- Ends the travel of an arm's carriage on a horizontal aluminium beam. One is needed at each end of the rails.
- It stands on the beam's upright face, whose wall is 10 mm thick and can be tapped.
- It holds a buffer 25 mm in diameter and 30 mm long, with an M6 stud of 10 mm, pointing along the beam. The buffer reaches over the rail's end; the rail is 17.5 mm high.
- The carriage plate that hits the buffer lies between 30 and 46 mm from the beam's face.
- At the outer end, only 29 mm of beam is left behind the buffer's foot.
- Load: slow contact, with the drive pushing at up to 760 N.
- 600 a year.

The buffer's axis is set 33 mm off the beam. There it clears the rail by 33 - 12.5 - 17.5 = 3 mm and still meets nearly the whole thickness of the carriage plate.

That height makes the block want to tip: 760 × 0.033 = 25 N m. Both M6 screws therefore stand near the buffer's side, 8 mm behind its face. The block tips about its rear edge, 20 mm from them, so each screw takes 25 / 0.020 / 2 = 0.63 kN. Set near the rear edge, they would have hardly any lever.

The block is 28 mm long to stay on the beam, 25 mm wide and 45 mm high. The screws pass through its full height. The cost of this layout is a thin wall of about 1.2 mm between each screw hole and the buffer's thread. Steel, milled and blackened, suits that better than aluminium.

CAD program (CadQuery, mm):

```python
"""Reach stop."""

import cadquery as cq

PITCH = {3: 0.5, 4: 0.7, 5: 0.8, 6: 1.0, 8: 1.25, 10: 1.5, 12: 1.75}  # ISO 261, coarse
CLEAR = {3: 3.4, 4: 4.5, 5: 5.5, 6: 6.6, 8: 9, 10: 11, 12: 13.5}  # ISO 273, medium
BUFFER_STUD = 10

X_STOP = (28, 25, 45)
X_STOP_AXIS = 33
X_STOP_SCREWS = [(8, -7.5), (8, 7.5)]

stop = (
    cq.Workplane("XY")
    .box(*X_STOP, centered=(False, True, False))
    .edges("|Z")
    .fillet(1.5)
)

# Through holes for screws
stop = (
    stop.faces(">Z")
    .workplane(origin=(0, 0, 0))
    .pushPoints(X_STOP_SCREWS)
    .hole(CLEAR[6])
)

# Blind thread for the buffer's stud, with its core hole
stop = (
    stop.faces("<X")
    .workplane(origin=(0, 0, X_STOP_AXIS))
    .cboreHole(6 - PITCH[6], 6, BUFFER_STUD + 2 * PITCH[6], BUFFER_STUD + 4 * PITCH[6])
)

result = stop
```
